A short shaft guides the bell of a drone motor and centres its propeller. All depths run down from the propeller's seat.

- Propeller hub: 10 mm bore with a 0.5 mm chamfer, standing on the seat.
- Bell cap: 11.97 mm bore from 2 to 9.7 mm, under a recess of 15.2 mm that is 2 mm deep. The cap lifts the shaft here.
- Bearings: 12 mm bore, 6 mm wide, at 12.5 to 18.5 and 39.5 to 45.5 mm. The inner rings are pushed on from below.
- A 12 x 1 mm circlip under the lower bearing; its groove is 11.5 mm in diameter and 1.1 mm wide.
- The circlip carries 123 N of thrust and up to 47 N of spring preload.
- Speed up to 4,230 rpm; damp air possible.
- 200 a year, light.

Bearing seats need a hard, exact surface that does not rust. Stainless steel 420 can be hardened, here to 48 HRC, so the shaft is turned with stock on its seats, hardened, and ground to 12 mm.

At the top a head of 15 mm, 2 mm thick, fills the cap's recess, and the cap lifts the shaft by it. Above it a pilot of 9.96 mm stands 4 mm high and centres the hub. The blend at the pilot's foot is 0.45 mm, so it fits inside the hub's chamfer. A groove under the head lets the grinding wheel run out.

The circlip's groove begins just inside the lower bearing's end, so the circlip lies against the ring. Its ledge is 9.2 mm², and 170 N presses it with 18 MPa. The shaft ends 2 mm below the groove. A 6.5 mm bore runs right through and saves weight where the steel would do little.

The model, in build123d:

```python
"""Motor shaft. Heights run up along z: the propeller's seat is at CAP_TOP, 55.5 above the origin, and the lower bearing's lower end at BOSS_TOP."""

from build123d import *

LEAD_IN = 0.5
BOSS_TOP = 10
BEARING_BORE = 12
CAP_TOP = 55.5
SHAFT_END, SHAFT_BORE, SHAFT_HEAD_D, SHAFT_HEAD_H = 7, 6.5, 15, 2
CLIP_T, CLIP_GROOVE_D, CLIP_GROOVE_W = 1, 11.5, 1.1  # DIN 471 12 x 1
CLIP_GROOVE_TOP = BOSS_TOP - CLIP_T + CLIP_GROOVE_W  # the spring holds the groove's lower flank against the circlip
PILOT_D = 10
PILOT_H = 4
PILOT_R, PILOT_BLEND = PILOT_D / 2 - 0.02, 0.45
CUT = Mode.SUBTRACT


def outline(points, plane=Plane.XY):
    """A sketch through corners."""
    with BuildSketch(plane) as sketch:
        with BuildLine():
            Polyline(*points, close=True)
        make_face()
    return sketch.sketch


def turned(points):
    """Revolves the half section (radius, height) about z."""
    revolve(outline(points, Plane.XZ), Axis.Z)


r, head, pilot = BEARING_BORE / 2, SHAFT_HEAD_D / 2, PILOT_R
with BuildPart() as shaft:
    turned([(SHAFT_BORE / 2, SHAFT_END), (r - LEAD_IN, SHAFT_END), (r, SHAFT_END + LEAD_IN), (r, CAP_TOP - SHAFT_HEAD_H),
            (head, CAP_TOP - SHAFT_HEAD_H), (head, CAP_TOP), (pilot + PILOT_BLEND, CAP_TOP), (pilot, CAP_TOP + PILOT_BLEND),
            (pilot, CAP_TOP + PILOT_H - LEAD_IN), (pilot - LEAD_IN, CAP_TOP + PILOT_H), (SHAFT_BORE / 2, CAP_TOP + PILOT_H)])
    for z in (CLIP_GROOVE_TOP, CAP_TOP - SHAFT_HEAD_H):  # the circlip's groove, and the grinding wheel's run-out
        with BuildSketch(Plane.XY.offset(z)):
            Circle(r + 1)
            Circle(CLIP_GROOVE_D / 2, mode=CUT)
        extrude(amount=-CLIP_GROOVE_W, mode=CUT)

result = shaft.part
```
